- Leads water at 420 MPa from a cutting valve down to the jet's orifice, and carries the nozzle.
- Datum: z = 0 at the top face of the orifice's mount, positive up.
- Mount: flat, 14 diameter, in a head body with an M16 × 1.5 thread from z = 3 to 21. It must be pressed down with 12 kN. A face seal, 5 outside and 2.3 high when free, lies between.
- Valve seat: lower face at z = 113, with a 60° female cone, 6 at its mouth, into a 1 bore. Seating force 20 kN.
- Valve body: M16 × 1.5 thread from z = 95 to 112.
- A spanner must reach the part between z = 21 and 95.
- Precipitation-hardening steel isn't available. The test stand reaches 600 MPa.
- Wet, with garnet.
- 40 a year.

Both ends seal against 420 MPa, and the wall must be tough as well as strong. I turn it from thick-walled, cold-drawn 316, which yields at about 700 MPa, with a 3 bore and 19 outside.

The top is a 60° cone with a 4 mm tip. It bears on the seat in a band from 4 to 6 diameter, 15.7 mm². Even if water reached the band's outer edge it would lift with 11.9 kN, and (20 − 11.9)/15.7 = 516 MPa would remain, more than the water's 420.

The bottom is a flat 12 nose with a pocket 5 wide and 2 deep, which squeezes the seal by 0.3. Water lifts there with 8.2 kN against 12.

The weakest section is the cone just outside the band, 6 round the 3 bore. Its wall would see √3 · 420 · 4/3 = 970 MPa, and that of the 12 nose round the 5 pocket √3 · 420 · 5.76/4.76 = 880 MPa, so the tube is stretched once at 600 MPa to leave the bore in compression. A long tube of 6 would yield right through at 2/√3 · 700 · ln 2 = 560 MPa, and the seating force alone presses on this ring's 21.2 mm² with 20 000/21.2 = 943 MPa. So the ring yields when the joint is first tightened: only from 6.74 diameter, 0.64 further down, does the cone carry 20 kN within 700 MPa. The ring is short, and held by the seat and the thicker cone, but how far its bore closes isn't worked out. Tighten the first tube to 20 kN in such a seat and stretch it, and make more only if it is then tight at 420 MPa and a 2 mm pin, twice the seat's bore, still enters the tip.

Each thread ends in a 13.6 relief. Flats 17 across take the spanner.

CAD program (OpenSCAD, mm):

```openscad
// Delivery tube.

$fn = 96;
eps = 0.01;

LEAD = 0.5;  // lead-in chamfer
CONE_TIP = 1;
CONE_MOUTH = 3;
CONE_SLOPE = tan(30);
CONE_SINK = (CONE_MOUTH - CONE_TIP) / 2 / CONE_SLOPE;
NIPPLE_BORE = 3;
NIPPLE_NOSE = 6;
SEAT_HIGH = 8;
SEAT_Z = -20;
ORIFICE_Z = -141;
FACE_SEAL = [5, 2];  // diameter, depth
TUBE_LENGTH = SEAT_Z - SEAT_HIGH + CONE_SINK - ORIFICE_Z;

// Of the male cone for that bore, from its tip to where it is d across.
function cone_length(bore, d) = (d - bore - CONE_TIP) / 2 / CONE_SLOPE;

// Outline of a threaded end as [radius, z], from the nose to the body.
function shank(thread, d, long) = [
    [thread / 2 - LEAD, NIPPLE_NOSE],
    [thread / 2, NIPPLE_NOSE + LEAD],
    [thread / 2, long + 2],
    [thread / 2 - 1.2, long + 2],
    [thread / 2 - 1.2, long + 5],
    [d / 2, long + 5]
];

module spanner_flats(across, z, long) {
    for (side = [0, 1])
        mirror([0, side, 0])
            translate([-across, across / 2, z - long / 2])
                cube([2 * across, 5, long]);
}

// A tube with flats and a thread at each end. Its far end is a cone; its near end is flat.
module nipple(thread, d, length, long) {
    nose = thread - 4;
    near = concat(
        [[NIPPLE_BORE / 2, 0], [nose / 2, 0], [nose / 2, NIPPLE_NOSE]],
        shank(thread, d, long)
    );
    cone = concat(
        [
            [NIPPLE_BORE / 2, 0],
            [(NIPPLE_BORE + CONE_TIP) / 2, 0],
            [9 / 2, cone_length(NIPPLE_BORE, 9)],
            [9 / 2, NIPPLE_NOSE]
        ],
        shank(thread, d, long)
    );
    far = [for (i = [len(cone) - 1 : -1 : 0]) [cone[i][0], length - cone[i][1]]];

    difference() {
        rotate_extrude()
            polygon(concat(near, far));
        spanner_flats(d - 2, length / 2, 14);
    }
}

difference() {
    nipple(16, 19, TUBE_LENGTH, 20);
    translate([0, 0, -eps])
        cylinder(d = FACE_SEAL[0], h = FACE_SEAL[1] + eps);
}
```
